On a desktop router, this piece passes the push of a lead screw to the moving gantry. It stands in a pocket 62.1 mm wide and 8 mm deep, with the screw's axis 15 mm above the pocket's floor and midway across it. The brass nut has a 19.94 mm pilot, 1.5 mm long, and a 40 x 24 mm flange lying across the pocket, with two M4 screws 30 mm apart. Two M5 screws come up through the floor, 24 mm each side of the axis. The push is 188 N in use and 613 N if the gantry runs into its stop. There is 42 mm of height above the floor; 300 are needed a year.

The stalled push decides the section. 613 N acting 15 mm above the floor tips the piece about its lower edge. I use 15 mm rigid PVC, routed, with the M5 threads in the middle of the lower edge. Each screw then sees 613 x 15 / 7.5 / 2 = 613 N. I tap them 16 mm deep, which keeps the thread's shear below 5 N/mm².

The plate is 62 mm wide, so the pocket lines it up sideways with 0.1 mm of play, and 32 mm high, which backs the whole flange. A 20 mm bore with a lead-in runs right through and centres the nut's pilot. The M4 holes are tapped through at 30 mm, leaving 3 mm of plastic to the bore. The upper corners are rounded to 6 mm.

The model, in OpenSCAD:

```openscad
// Nut bracket, drawn lying flat: x runs across the pocket from the screw's axis,
// y is the height above the pocket's floor, and the nut's flange bears on the
// face at z = PLATE.

$fn = 96;
eps = 0.01;

PLATE = 15;  // rigid PVC sheet of the frame
CORNER_R = 6;
LEAD_IN = 0.5;
PITCH = 0.8;  // M5
CORE = 4.2;  // M5
PASSAGE_D = 20;  // centres the nut's pilot
NUT_HOLES = 30;
BLOCK_CENTRE = 15;
NUT_BRACKET_W = 62;
NUT_BRACKET_H = 32;
NUT_BRACKET_SCREW = 24;

module outline() {
    hull() {
        translate([-NUT_BRACKET_W / 2, 0])
            square([NUT_BRACKET_W, NUT_BRACKET_H - CORNER_R]);
        for (s = [-1, 1])
            translate([s * (NUT_BRACKET_W / 2 - CORNER_R), NUT_BRACKET_H - CORNER_R])
                circle(CORNER_R);
    }
}

// A hole down from z = 0.
module drill(d, depth) {
    translate([0, 0, -depth])
        cylinder(d = d, h = depth + eps);
}

module tap_blind(m, depth) {
    drill(m, depth);
    drill(CORE, depth + 3 * PITCH);
}

// A bore that fits, with its lead-in.
module seat(d, depth) {
    drill(d, depth);
    translate([0, 0, -2 * LEAD_IN])
        cylinder(r1 = d / 2 - LEAD_IN, r2 = d / 2 + LEAD_IN + eps, h = 2 * LEAD_IN + eps);
}

difference() {
    linear_extrude(PLATE) outline();

    translate([0, BLOCK_CENTRE, PLATE])
        seat(PASSAGE_D, PLATE + eps);

    for (s = [-1, 1]) {
        translate([s * NUT_HOLES / 2, BLOCK_CENTRE, PLATE])
            drill(4, PLATE + eps);

        translate([s * NUT_BRACKET_SCREW, 0, PLATE / 2])
            rotate([90, 0, 0])
                tap_blind(5, 16);
    }
}
```
